Four of these, 8,000 a year, hold the tilting rotor tubes of a quadcopter and keep its two main plates apart; each takes a 10 x 15 x 4 mm ball bearing with up to 32 N across it in a hard landing. From the bearing's axis, the upper plate's underside is 10.5 mm up and the lower plate's top 11.5 mm down. Both have 2.2 mm holes 10.5 mm either side of the axis, and the lower one also 2.1 mm holes at 5.5 mm, all 3 mm outboard of the block's inner face. Live solder joints touch the top. Beside the inner face of two of the blocks, 0.6 mm off it, a 5 mm thick lever hangs from the axis, with a round end of 2.5 mm radius at 10 mm; it must be stopped at 46° each way, and the head of its clamp screw swings past at up to 11 mm from the axis. The other two blocks have a round 19.5 mm collar there. There is 6.5 mm of room outboard, and 13.2 mm to either side.

Live joints on the top rule out metal, so I mould the block in glass-filled nylon. Moulding alone does not hold a press fit, so the seat is bored afterwards to 14.94 mm, 0.06 mm under the bearing. The bearing enters from the inner face and stops on a lip with a 13.8 mm opening.

The block is 26 mm long, 6 mm thick and 22 mm high, the plates' full gap. Pilot holes from above and below take thread-forming M2 screws. Two 2 mm pegs fit the lower plate; they place the block, and stop it from going in upside down, which matters because the axis is 0.5 mm above mid-height.

The lever's end reaches 10 × sin 46° + 2.5 = 9.7 mm to the side at its limit, so a lug starts there on each side and stands 4 mm out of the inner face. The lugs begin only 5.5 mm below the axis, and their corners are rounded to 0.6 mm: the nearest point is √(10.3² + 6.1²) − 0.6 = 11.4 mm from the axis, clear of the clamp screw's head at 11 mm. Four round pockets keep the walls more even.

The part in build123d (millimetres):

```python
"""Bearing block."""

from math import radians, sin, tan
from build123d import *

TILT_STOP = 46
CRANK = 10  # from the axis to the centre of the lever's round end
ABOVE, BELOW = 10.5, 11.5  # from the bearing's axis to the upper and the lower plate
M2_PILOT = 1.7
BEARING_D = 15
BEARING_W = 4
BEARING_PRESS = 0.06
PEG_D = 2
BLOCK_L, BLOCK_T, BLOCK_WALL, BLOCK_LIP_D, BLOCK_SCREW_X = 26, 6, 1.6, 13.8, 10.5
BLOCK_POCKET_D, BLOCK_POCKET_X, BLOCK_POCKET_IN = 2.8, 6.8, 2.9
BLOCK_PEG_X, BLOCK_PEG_H = 5.5, 2  # locate a block in the lower plate, right way up
STOP_H, STOP_TOP, STOP_INSET = 4, -5.5, 0.2  # the lugs that a lever stops on
DRAFT = 1
EDGE = 0.3
LEVER_END_R = 2.5
STOP_X = CRANK * sin(radians(TILT_STOP)) + LEVER_END_R
UP = (Align.CENTER, Align.CENTER, Align.MIN)


def block_skin():
    """The tube's axis is z, the inner face is at z = 0, and y is up."""
    lean = BLOCK_T * tan(radians(DRAFT))
    with BuildPart() as skin:
        with BuildSketch(Plane.XZ.offset(-ABOVE)):
            Polygon((-BLOCK_L / 2, 0), (BLOCK_L / 2, 0), (BLOCK_L / 2 - lean, BLOCK_T), (-BLOCK_L / 2 + lean, BLOCK_T), align=None)
        extrude(amount=ABOVE + BELOW)
        with BuildSketch():  # stop lugs
            with Locations((STOP_X, STOP_TOP)):
                RectangleRounded(BLOCK_L / 2 - STOP_INSET - STOP_X, BELOW - STOP_INSET + STOP_TOP, 0.6, align=(Align.MIN, Align.MAX))
            mirror(about=Plane.YZ)
        extrude(amount=-STOP_H, taper=DRAFT)
        with Locations(Plane((0, -BELOW, BLOCK_T / 2), x_dir=(1, 0, 0), z_dir=(0, -1, 0))):  # pegs
            with GridLocations(2 * BLOCK_PEG_X, 0, 2, 1):
                Cylinder(PEG_D / 2, BLOCK_PEG_H, align=UP)
        chamfer(skin.edges().group_by(Axis.Y)[0], EDGE)
    return skin.part


def block_seat(stock=0.0):
    """Seat of a 6700 bearing, with its lead-in and the lip that the outer ring stops on; stock is left for boring."""
    seat, lip = (BEARING_D - BEARING_PRESS) / 2, BLOCK_LIP_D / 2
    with BuildPart() as bore:
        with BuildSketch(Plane.XZ):
            Polygon((0, 0), (seat + 0.4, 0), (seat - stock, 0.4 + stock), (seat - 1.2 * stock, BEARING_W), (lip, BEARING_W), (lip - 0.05, BLOCK_T), (0, BLOCK_T), align=None)
        revolve(axis=Axis.Z)
    return bore.part


def block_pilots(side):
    """The two screw holes from above (1) or below (-1); they meet in the middle."""
    with BuildPart() as pilots:
        with BuildSketch(Plane((0, 0, BLOCK_T / 2), x_dir=(1, 0, 0), z_dir=(0, side, 0))):
            with Locations((BLOCK_SCREW_X, 0), (-BLOCK_SCREW_X, 0)):
                Circle(M2_PILOT / 2 - 0.07)
        extrude(amount=ABOVE if side > 0 else BELOW, taper=-0.55)
    return pilots.part


def block_pockets():
    """Four pockets in the inner face keep the walls even"""
    with BuildPart() as pockets:
        with BuildSketch():
            with Locations(*[(s * BLOCK_POCKET_X, y) for s in (1, -1) for y in (ABOVE - BLOCK_POCKET_IN, BLOCK_POCKET_IN - BELOW)]):
                Circle(BLOCK_POCKET_D / 2)
        extrude(amount=BLOCK_T - BLOCK_WALL, taper=DRAFT)
    return pockets.part


with BuildPart() as block:
    add(block_skin())
    add([block_seat(), block_pockets(), block_pilots(1), block_pilots(-1)], mode=Mode.SUBTRACT)

result = block.part
```
